A toy's solar panel sits on a tray that the child aims at the sun. This bracket joins the tray to a fixed crossbar. Datum: the bar's axis, with the tray level and forward to the front.

- Bar: round, 3 mm diameter, free for a width of 4.4 mm.
- Tray: its underside is 4 mm above the axis. A boss of 5.6 mm diameter, 11.3 mm ahead, comes down to 2.2 mm. It holds a hexagonal push-in socket, 2.8 mm across flats and 3.1 mm deep, with two corners pointing fore and aft.
- Below is the neck's flat top, sloping 26° down to the front. It lies 1.4 mm above the axis, measured square to the slope, and runs from 4.8 to 13.8 mm ahead, measured along the slope.
- The head weighs about 7 g, 6 mm from the axis. It must stay at any tilt up to 63°.
- Nose-down, it must stop at 10 to 13° below level, as far forward on the neck as possible.
- It goes on and off the bar by hand, at most 40 N.
- 100,000 a year.

The bracket needs a spring grip, so I mould it in PA6.

A ring clips round the bar from above. Its bore is 0.18 mm smaller than the bar, which gives the friction. The head needs only 0.007 × 9.81 × 6 = 0.4 mN m.

The front of the ring is tied to the beam that carries the tray, so the rear jaw alone springs. I make the mouth 2.6 mm wide, which asks 0.4 mm of that jaw. Its strain is an estimated 3.6 %, the weak spot of the piece.

The bracket is 4 mm wide, for 0.2 mm at each side. A hexagonal peg holds the tray's boss. A raised pad behind it supports the tray, so a press on the head goes into the bar.

At the front, a nose reaches down and meets the neck's top at 11.5° nose-down, 12.3 to 13.7 mm ahead of the bar.

The pad is cored from both sides, and the mould parts in the middle plane.

CAD program (CadQuery, mm):

```python
"""Neck bracket. The crossbar's axis is Z, X is forward and Y up; the clip's long rear jaw springs on the bar and holds the head's tilt."""

from math import atan2, cos, degrees, radians, sin, sqrt
import cadquery as cq

CLIP_GRIP = 0.18
LEAD_IN = 0.3
CHEST, CHEST_TOP = 17.6, 20.4
APEX = (3.5, 27.4)
SLOPE = degrees(atan2(APEX[1] - CHEST_TOP, CHEST - APEX[0]))
BAR = 3  # diameter of the crossbar
NECK_H = 3.8
CLIP_HEX = 2.8
CLIP_PEG_L = 3
CROSSBAR_UP = 2.4
BRACKET_W, BRACKET_RING_D, BRACKET_PEG_X, BRACKET_LOW, BRACKET_HIGH = 4, 4.9, 11.3, 0.2, 2.2
BRACKET_L, BRACKET_NOSE = 13.7, 1.4
BRACKET_MOUTH = 2.6  # only 0.4 less than the bar, as the rear jaw alone springs over it
TRAY_AT = (-0.8, 4)
TRAY_BOSS_D = 5.6
HEAD_ANGLE, HEAD_RANGE = 5, (-16.5, 58)


def corner_radius(across_flats):
    return across_flats / sqrt(3)


def peg(plane, d, length, hexagon=False):
    """A round or hexagonal peg that stands on the plane, with a lead-in at its end."""
    base = cq.Workplane(plane)
    profile = base.polygon(6, 2 * corner_radius(d)) if hexagon else base.circle(d / 2)
    end = cq.selectors.DirectionMinMaxSelector(plane.zDir)
    return profile.extrude(length).faces(end).edges().chamfer(LEAD_IN)


stop = radians(SLOPE + HEAD_ANGLE + HEAD_RANGE[0])
sole = [(x, (NECK_H - CROSSBAR_UP - x * sin(stop)) / cos(stop)) for x in (BRACKET_L - BRACKET_NOSE, BRACKET_L)]
side = cq.Workplane("XY", origin=(0, 0, -BRACKET_W / 2))

part = side.circle(BRACKET_RING_D / 2).extrude(BRACKET_W)
part = part.union(
    cq.Workplane("XY", origin=(0, BRACKET_LOW, 0)).box(
        BRACKET_L, BRACKET_HIGH - BRACKET_LOW, BRACKET_W, centered=(False, False, True)
    )
)
# the nose stops the nod on the front of the neck, so that a finger on the head has little leverage to lift the bar
part = part.union(side.polyline([*sole, *((x, BRACKET_LOW) for x, _ in sole[::-1])]).close().extrude(BRACKET_W))
# the tray lies on this, so that a press on the head goes straight into the bar
part = part.union(
    cq.Workplane("XY", origin=(1, BRACKET_HIGH, 0)).box(
        BRACKET_PEG_X - TRAY_BOSS_D / 2 - 1.2, TRAY_AT[1] - BRACKET_HIGH, BRACKET_W, centered=(False, False, True)
    )
)
part = part.cut(side.circle((BAR - CLIP_GRIP) / 2).extrude(BRACKET_W))
mouth = [(BRACKET_MOUTH / 2, 0), (BRACKET_MOUTH / 2, -1.3), (BRACKET_MOUTH / 2 + 0.8, -3)]
part = part.cut(side.polyline([*((-x, y) for x, y in mouth), *mouth[::-1]]).close().extrude(BRACKET_W))

core = cq.Sketch().rect(4, 1.6).vertices().fillet(0.4)
for way in (1, -1):  # cored from both sides
    at = (BRACKET_PEG_X / 2 - 0.4, (BRACKET_LOW + TRAY_AT[1]) / 2, way * BRACKET_W / 2)
    part = part.cut(cq.Workplane("XY", origin=at).placeSketch(core).extrude(-way * 1.2))

peg_plane = cq.Plane(origin=(BRACKET_PEG_X, BRACKET_HIGH, 0), xDir=(1, 0, 0), normal=(0, 1, 0))
result = part.union(peg(peg_plane, CLIP_HEX, CLIP_PEG_L, hexagon=True))
```
